Under the 22 mm steel top of a vibration isolation table hangs a welded, cross-shaped box that stiffens it. Two of its arms reach toward the table's long edges. Design the outer walls of one such arm.

- Datum: the table's centre, with x along the arm.
- The walls start at a flat web, whose outer face is at x = 160 mm. Behind the web, two ribs continue the line of the side walls; their outer faces are at y = ±160 mm.
- The top plate rests on the upper edges, 150 mm above the lower ones. Its own edge is at x = 375 mm.
- A 1.5 mm floor sheet is cut to fit inside the walls, flush with their lower edges.
- Screw rails of 140 x 20 x 6 mm are welded inside each wall, at the top.
- The air springs' plates begin at y = ±240 mm.
- Shear in the arm: up to 1.23 kN, half of a 250 kg load.
- Weight counts, as the whole table may weigh 300 kg.
- Make 200 a year, for dry rooms.

Stiffness at low weight is the aim here, as the stress is small. The two side walls carry 1,230 N / (2 × 150 × 2 mm²) = 2 MPa. I therefore use 2 mm S235 sheet, at 1,467 mm² × 150 mm, or 1.7 kg. Sheet of 3 mm would add about 0.9 kg to each arm.

The three walls are one laser-cut strip, bent twice into a U that opens toward the web. That saves two upright corner welds and the distortion they bring. The legs are 210 mm long and the end wall is 320 mm wide. The first leg therefore stays (320 − 210)/√2 = 78 mm clear of the bending plane while the second is folded.

The side walls meet the web exactly opposite the ribs, so their force passes straight through the web. The end wall stands at x = 370 mm, 5 mm inside the top's edge. The bends have an inner radius of 2 mm. The welded box is painted.

The part in FreeCAD (millimetres):

```python
"""Box short arm. Its origin is on the web's outer face, 160 mm from the table's centre, at the height of the lower edges."""

import FreeCAD as App
import Part
from FreeCAD import Vector

BOX_W = 740
BOX_ARM = 320
BOX_H = 150
BOX_SHORT_ARM = (BOX_W - BOX_ARM) / 2
BOX_WALL = 2
BOX_BEND_R = 2
BOX_INSIDE = BOX_ARM - 2 * BOX_WALL
length = BOX_SHORT_ARM


def rounded_block(x, y, radius):
    """Block from x = 0, with its two upright edges at the far end rounded."""
    block = Part.makeBox(x, y, BOX_H, Vector(0, -y / 2, 0))
    edges = [
        e for e in block.Edges
        if abs(e.CenterOfMass.x - x) < 0.01 and abs(e.CenterOfMass.z - BOX_H / 2) < 0.01
    ]
    return block.makeFillet(radius, edges)


outer = rounded_block(length, BOX_ARM, BOX_BEND_R + BOX_WALL)
inner = rounded_block(length - BOX_WALL, BOX_INSIDE, BOX_BEND_R)
arm = outer.cut(inner)

result = arm
Part.show(result)
```
